Inside an oil-filled transformer, three low-voltage windings have to be joined at one end and led to the neutral terminal. Design that conductor, 200 a year. It may carry 577 A.

The datum is the middle winding's axis, at the height of the windings' tops. Measure outward to the tank wall, which is at 215 mm, and sideways along the row. The winding ends to be joined lie between 108 and 130 mm outward, on top, at -283, 32 and 347 mm sideways. The neutral terminal is an M20 stem at 110 mm outward and 225 mm sideways. The conductor is clamped there against a porcelain face, 288 mm up.

Three phase conductors rise in front of the windings, with their outer faces at 166 mm. An earthed steel clamp runs along the row, from 20 to 120 mm up and out to 148 mm. At 231 V, keep at least 10 mm of oil to the phase conductors, the clamp and the tank. The 10 kV windings stand round the low-voltage ones, out to 170 mm, with their tops 20 mm lower; keep those 20 mm of oil above them. The oil gets hot.

The conductor has to pass outside the phase conductors and inside the tank, between 166 and 215 mm. I stand its sheet from 180 to 186 mm, which leaves 14 mm of oil to the phases and 29 mm to the wall.

It is one piece of 6 mm copper. A bridge 50 mm high runs along all three windings. Three tabs turn in at the bottom and reach to 108 mm, where they are welded to the winding ends. They pass 20 mm above the 10 kV windings and 14 mm below the clamp. One riser turns in at the top, with a 21 mm hole for the stem. Each strip is 50 mm wide, so 577 A make 1.9 A/mm².

Cutting it from sheet wastes copper between the tabs, but saves four joints in hot oil that nobody could retighten. The bends have a 9 mm inside radius, one and a half times the thickness. Oil keeps air away, so the copper stays bare.

CAD program (build123d, mm):

```python
"""Star bar. The middle winding's axis is Z, and the windings' tops lie at z = 636. Outward is -x, sideways is +y."""

from build123d import *

def span(size, middle=0):
    return middle - size / 2, middle + size / 2


def row(count, pitch, middle=0):
    return [middle + (k - (count - 1) / 2) * pitch for k in range(count)]


THROUGH = 6000  # longer than any piece
CLEAR = {4: 4.5, 5: 5.5, 6: 6.6, 8: 9, 10: 11, 12: 13.5, 20: 21}  # clearance holes by thread
BEARER_FLANGE = 50
COPPER_R = 9  # bends in copper plate
LV_BAR = (50, 6)
LINK_YS = row(4, 150)
TANK_L = 1000
TANK_T = 4
TROUGH_H = 120
WALL_H = 770
RIM_T = 10
GASKET_T = 4
COVER_T = 6
TANK_FLOOR, WALL_Z = BEARER_FLANGE + TANK_T, BEARER_FLANGE + TROUGH_H
RIM_TOP = WALL_Z + WALL_H + RIM_T
COVER_TOP = RIM_TOP + GASKET_T + COVER_T
CORE_STEPS = [(160, 90), (140, 132), (110, 166), (70, 192)]  # width of strip, thickness of stack: 251 cm2 net, 1.66 T
YOKE_H = CORE_STEPS[0][0]
LIMB_YS = row(3, 315)
WINDOW_H = 420
FOOT_T = 22
WINDOW_BOTTOM = TANK_FLOOR + FOOT_T + YOKE_H
COIL_STRAIGHT = 40
LV_COIL_RS = (88, 110)
END_RING_T = 20
LEAD_YS = span(64)
LV_BUSHING_X = -110
LV_LOWER_H = 30
LEAD_TOP = COVER_TOP - COVER_T - LV_LOWER_H
X, Y, Z = Vector(1, 0, 0), Vector(0, 1, 0), Vector(0, 0, 1)
ACROSS = {"X": (Plane.YZ, X), "Y": (Plane.XZ, Y), "Z": (Plane.XY, Z)}


def outline(*corners):
    """A polygon; a corner's third number is its radius."""
    with BuildSketch(mode=Mode.PRIVATE) as sketch:
        Polygon(*[c[:2] for c in corners], align=None)
        for u, v, radius in (c for c in corners if len(c) > 2):
            fillet(sketch.vertices().sort_by_distance((u, v, 0))[0], radius)
    return sketch.sketch


def folded(path, t, radius=None):
    """The section of bent sheet: the path runs along one face, with the metal on its left. A corner's third number is its inner radius."""
    points, insides = [Vector(p[:2]) for p in path], [p[2] if len(p) > 2 else radius or t for p in path]
    ways = [(b - a).normalized() for a, b in zip(points, points[1:])]
    near, far = [], []
    for point, inside, before, after in zip(points, insides, [ways[0], *ways], [*ways, ways[-1]]):
        other = point + Z.cross(before + after) * (t / (1 + before.dot(after)))
        turn = before.cross(after).Z
        radii = ([], []) if abs(turn) < 1e-9 else ([inside + t], [inside]) if turn > 0 else ([inside], [inside + t])
        near.append((point.X, point.Y, *radii[0]))
        far.append((other.X, other.Y, *radii[1]))
    return outline(*near, *far[::-1])


def pattern(sketch, points):
    return Sketch([Pos(*point) * sketch.face() for point in points])


def circles(points, d):
    with BuildSketch(mode=Mode.PRIVATE) as sketch:
        Circle(d / 2)
    return pattern(sketch, points)


def rectangles(points, width, height, radius=0):
    with BuildSketch(mode=Mode.PRIVATE) as sketch:
        RectangleRounded(width, height, radius) if radius else Rectangle(width, height)
    return pattern(sketch, points)


def pad(axis, sketch, start, end, mode=Mode.ADD):
    """Extrudes a sketch along an axis. Its coordinates are (y, z) for X, (x, z) for Y and (x, y) for Z."""
    plane, way = ACROSS[axis]
    extrude(Pos(way * min(start, end)) * (plane * sketch), amount=abs(end - start), dir=way, mode=mode)


def pocket(axis, sketch, start=-THROUGH, end=THROUGH):
    pad(axis, sketch, start, end, Mode.SUBTRACT)


def trim(axis, sketch):
    pad(axis, sketch, -THROUGH, THROUGH, Mode.INTERSECT)


def drill(axis, points, d, start=-THROUGH, end=THROUGH):
    pocket(axis, circles(points, d), start, end)


def lead_sheet(x, *strips):
    """Copper that leaves the windings' top, rises at x and turns in under the bushings; the strips are its outline in (y, z)."""
    low = WINDOW_BOTTOM + WINDOW_H - END_RING_T
    pad("Y", folded([(LV_BUSHING_X + 24, LEAD_TOP), (x, LEAD_TOP), (x, low), (-COIL_STRAIGHT / 2 - LV_COIL_RS[0], low)], LV_BAR[1], COPPER_R), *span(TANK_L))
    with BuildSketch(mode=Mode.PRIVATE) as shape:
        add(strips)
    trim("X", shape.sketch)


low, w = WINDOW_BOTTOM + WINDOW_H - END_RING_T, LV_BAR[0]
tabs = rectangles([(y + LEAD_YS[1], low + w / 2) for y in LIMB_YS], w, w)
bridge = rectangles([(LEAD_YS[1], low + w)], 2 * LIMB_YS[2] + w, w)
riser = rectangles([(LINK_YS[3], (low + w + LEAD_TOP) / 2)], w, LEAD_TOP - low - w)
with BuildPart() as p:
    lead_sheet(-186, tabs, bridge, riser)
    drill("Z", [(LV_BUSHING_X, LINK_YS[3])], CLEAR[20], LEAD_TOP - LV_BAR[1], LEAD_TOP)

result = p.part
```
